A drone's nose camera hangs between two upright side plates; this is one of them. Datum: middle of the plate's face, x forward, z up.

- It stands between two horizontal plates, each 2 mm thick, whose inner faces are 30 mm apart.
- Each horizontal plate has two through slots, 2.25 × 6.25 mm, centred at x = ±6.25 and relieved at their ends.
- The horizontal plates end 14.5 mm ahead of the datum; don't stand out past them.
- The camera has two M2 screws in each side, 8 mm apart, the front one being the pivot. It must tilt from level to at least 40 degrees up and stay where it is set.
- The plate must drop in by hand during assembly, and is trapped when the upper horizontal plate goes on.
- Only the camera's own weight and vibration act on it.
- 300 a year.

Since the horizontal plates trap it, this plate needs no screws of its own, only tenons. It is routed from 2 mm phenolic laminate, which fits the 2.25 mm slots even if the sheet is 0.15 mm too thick.

The body is 27 × 30 mm. Two 6 mm tenons at top and bottom bring the height to 34 mm, flush with the outer faces. A 1.6 mm round relief on each side of every tenon lets the body's edge sit flat against the plate, and 0.4 mm chamfers on the tips help them find the slots.

The pivot is a 2.2 mm hole 5 mm ahead of the middle. Behind it, an arc slot of 8 mm radius runs 45 degrees downwards from level. As the rear screw goes down, the lens tilts up. Tightening both M2 screws holds the angle by friction.

The model, in CadQuery:

```python
"""Camera plate, drawn lying flat: x is forward, y is the brief's z (up), and the thickness runs along z."""

import math

import cadquery as cq

BAY = 30  # between the horizontal plates
PLATE_T = 2
TENON_L, TENON_PITCH = 6, 12.5
TENON_LEAD_IN = 0.4
RELIEF_W = 1.6
CHEEK_L, CHEEK_CORNER_R = 27, 1
CAMERA_PIVOT, CAMERA_HOLE_D, TILT_R, TILT_RANGE = 5, 2.2, 8, 45


def cheek_outline():
    reliefs = [
        (tenon * TENON_PITCH / 2 + side * (TENON_L + RELIEF_W) / 2, end * BAY / 2)
        for tenon in (-1, 1)
        for side in (-1, 1)
        for end in (-1, 1)
    ]
    return (
        cq.Sketch()
        .rect(CHEEK_L, BAY)
        .vertices()
        .fillet(CHEEK_CORNER_R)
        .reset()
        .rarray(TENON_PITCH, 1, 2, 1)
        .rect(TENON_L, BAY + 2 * PLATE_T)
        .reset()
        .push(reliefs)
        .circle(RELIEF_W / 2, mode="s")
        .reset()
        .clean()
    )


def tilt_slot():
    """The camera's second screw runs in it, behind the pivot."""

    def at(radius, angle):
        a = math.radians(180 + angle)
        return (CAMERA_PIVOT + radius * math.cos(a), radius * math.sin(a))

    inner, outer = TILT_R - CAMERA_HOLE_D / 2, TILT_R + CAMERA_HOLE_D / 2
    return (
        cq.Workplane("XY")
        .moveTo(*at(inner, 0))
        .threePointArc(at(inner, TILT_RANGE / 2), at(inner, TILT_RANGE))
        .tangentArcPoint(at(outer, TILT_RANGE), relative=False)
        .threePointArc(at(outer, TILT_RANGE / 2), at(outer, 0))
        .tangentArcPoint(at(inner, 0), relative=False)
        .close()
        .extrude(PLATE_T)
    )


plate = (
    cq.Workplane("XY")
    .placeSketch(cheek_outline())
    .extrude(PLATE_T)
    .edges("|Z")
    .edges(">Y or <Y")
    .chamfer(TENON_LEAD_IN)
    .cut(tilt_slot())
    .faces(">Z")
    .workplane(origin=(CAMERA_PIVOT, 0, 0))
    .hole(CAMERA_HOLE_D)
)

result = plate
```
